A short upright tube, 48 mm in diameter, is welded to the side of a beam as a chain anchorage. It reaches 21 mm above the beam's underside and 29 mm below it, so its lower part has nothing behind it. This part gives it that support.

Interfaces, from the beam's underside and side face:
- The tube touches the plane of the side face along a vertical line.
- The beam's lower corner has a 9 mm radius; the flat underside starts there.
- The chain pulls the tube away from the beam with up to 10 kN, 4.5 mm above the underside.
- A hook is welded to the underside 63 mm in from the side face.
- Nothing may hang lower than the tube.

The parts stand outdoors. 400 are needed each year.

The upper seam of the tube sits on the beam's flat side, centred about 15 mm above the underside, and the lower seam will be centred 14.5 mm below it. With the pull at 4.5 mm, the lower seam takes 10.5 / 29.5 of it, about 3.6 kN at worst. A flat plate on edge carries that: 3,600 N / (10 × 29 mm) = 12 MPa where it meets the tube.

I cut it by laser from 10 mm S355, which leaves room for a fillet on both faces. The edge at the tube is the full 29 mm high. The top edge runs 50 mm under the beam, 9 mm below the rounded corner and 41 mm on the flat, and ends 13 mm before the hook. The lower edge slopes up to leave 8 mm at the far end, where little load remains. It is tumbled, welded and then zinc plated with the beam.

CAD program (FreeCAD, mm):

```python
"""Lock stay. Ties the lower part of the chain's tube to the beam's underside, so that the chain pulls between two seams.

The origin lies in the plane of the beam's side face, level with the tube's lower end. X runs in under the beam and Y up; the beam's underside is at y = h = 29.
"""

import FreeCAD as App
import Part
from FreeCAD import Vector

INSIDE_HEIGHT, TIP_Z = 110, 15
GUIDE_H = 120
GUIDE_Z = TIP_Z + INSIDE_HEIGHT + GUIDE_H / 2
DECK_Z = GUIDE_Z + GUIDE_H / 2
LOCK_Z = 216
STAY_L, STAY_T, STAY_END = 50, 10, 8

h = DECK_Z - LOCK_Z
profile = Part.makePolygon([
    Vector(0, 0, 0),
    Vector(STAY_END, 0, 0),
    Vector(STAY_L, h - STAY_END, 0),
    Vector(STAY_L, h, 0),
    Vector(0, h, 0),
    Vector(0, 0, 0),
])
stay = Part.Face(profile).extrude(Vector(0, 0, STAY_T))

result = stay
Part.show(result)
```
